Close the hollow head of a toy rover from behind and keep its two eyes in. Datum: the head's tilt axis; x sideways, y rearward, z up, in mm.

- The head's opening is symmetrical. Each half has its corners at (x, z) = (6.5, 8.4), (8.2, 4), (16.3, 4) and (16.3, 15.5), the outer two rounded by 1.8. Between the halves the lower edge runs straight at z 8.4.
- The head's rear edge is at y 2.2, and the floor of its hollow at y −0.1.
- Each eye has a flange 7.2 across at x ±12.2, z 11.2, from y −0.1 to 0.9. It must not fall out, nor be pinched.
- The back ends flush, goes in by hand and stays in without tools.
- White; 100,000 a year.

The opening fixes the outline, so what remains is how the back holds and how deep it goes. It is a plate of ABS, 0.05 mm smaller than the opening all round, with six pointed crush ribs, 0.2 high, on its edge, which the head's walls grip: one at each end, and one above and one below each eye. A plain plate, 0.04 mm larger than the opening all round, would not surely hold: its grip is 0.08 mm in all over a width of 32.6, while plate and head each scatter by some ±0.05 even as fine mouldings, so a small plate in a wide head is 0.02 loose and lets the eyes out. The ribs bite by 0.1 to 0.2 mm. At the plate's inner face they are only 0.05 high, and reach their full height 0.3 mm further back, so that the plate starts by hand.

At 1.2 mm thick and flush with the rear edge, its inner face lies at y 1.0. That leaves the eyes' flanges 0.1 mm of play. A press fit alone would let a strong thumb push the plate in and pinch them, so six posts, 1.1 mm long, reach the floor of the hollow and set the depth. Two, 2 mm across, stand at (6, 13) and (−6, 12), between the eyes and 1.6 mm clear of the flanges. Alone they would stop only the plate's middle: a thumb behind an eye pushes 6 mm outside the nearer post, and could tip or bend the plate by the 0.1 mm of play and pinch the flange. The other four therefore put the middle of each eye between posts: two of 2 mm at (±14.5, 5.8), below the eyes and 1.3 mm clear of the flanges, and two of only 1 mm at (±15.2, 14.4), in the upper outer corners, where they stand 0.3 mm clear of flange and wall. So a thumb behind an eye does not tip the plate. A hard push can still bend it onto the flange between the posts, but it springs back when let go.

The plate is flat outside and has nothing undercut, so the mould simply parts at its outer face.

The part in CadQuery (millimetres):

```python
"""Head back."""

import cadquery as cq

WALL = 1.2
BACK_PLAY = 0.05  # between the plate and its opening, all round
RIB, RIB_ROOT = 0.2, 0.1  # a crush rib's height over the plate's edge; how far inside the edge its middle lies
LEAD = 0.3  # lead-in of the ribs
PEG, CORNER_PEG = 2.0, 1.0
HEAD_X, HEAD_LOW, HEAD_TOP, HEAD_BRIDGE, HEAD_FACE, HEAD_BACK = 17.5, 2.8, 16.7, 7.2, -2, 2.2
EYE_X, EYE_Z = 12.2, 11.2
HEAD_PEGS = [(6, 13), (-6, 12), (14.5, 5.8), (-14.5, 5.8)]
CORNER_PEGS = [(15.2, 14.4), (-15.2, 14.4)]  # thin, to stand between an eye's flange and the head's corner
RIB_INSET = WALL + BACK_PLAY + RIB_ROOT
RIBS = [(way * x, z) for way in (1, -1) for x, z in ((HEAD_X - RIB_INSET, EYE_Z), (EYE_X, HEAD_TOP - RIB_INSET), (EYE_X, HEAD_LOW + RIB_INSET))]


def front(y):
    """Seen from the front: (x, z). Its normal points forward."""
    return cq.Workplane("XZ", origin=(0, y, 0))


def both_sides(half):
    """An outline that is symmetric across its first axis' zero."""
    return [*half, *[(-u, v) for u, v in reversed(half) if u]]


def diamond(y, at, r):
    x, z = at
    return cq.Wire.makePolygon([cq.Vector(x + r, y, z), cq.Vector(x, y, z + r), cq.Vector(x - r, y, z), cq.Vector(x, y, z - r)], close=True)


def head_outline(less):
    return both_sides([(5.3 + less, HEAD_BRIDGE + less), (7 + less, HEAD_LOW + less), (HEAD_X - less, HEAD_LOW + less), (HEAD_X - less, HEAD_TOP - less)])


HEAD_ROOM = HEAD_FACE + 1.9


def make_head_back():
    less = WALL + BACK_PLAY
    back = front(HEAD_BACK).polyline(head_outline(less)).close().extrude(WALL)
    back = back.edges("|Y").edges("<X or >X").fillet(3 - less)
    # Pointed crush ribs, low at the inner face so that the plate starts by hand
    for at in RIBS:
        sections = [diamond(y, at, RIB_ROOT + high) for y, high in ((HEAD_BACK, RIB), (HEAD_BACK - WALL + LEAD, RIB), (HEAD_BACK - WALL, BACK_PLAY))]
        back = back.union(cq.Workplane(obj=cq.Solid.makeLoft(sections, True)))
    # Posts that reach the floor of the hollow, around each eye
    for places, d in ((HEAD_PEGS, PEG), (CORNER_PEGS, CORNER_PEG)):
        back = back.union(front(HEAD_BACK - WALL).pushPoints(places).circle(d / 2).extrude(HEAD_BACK - WALL - HEAD_ROOM))
    return back


result = make_head_back()
```
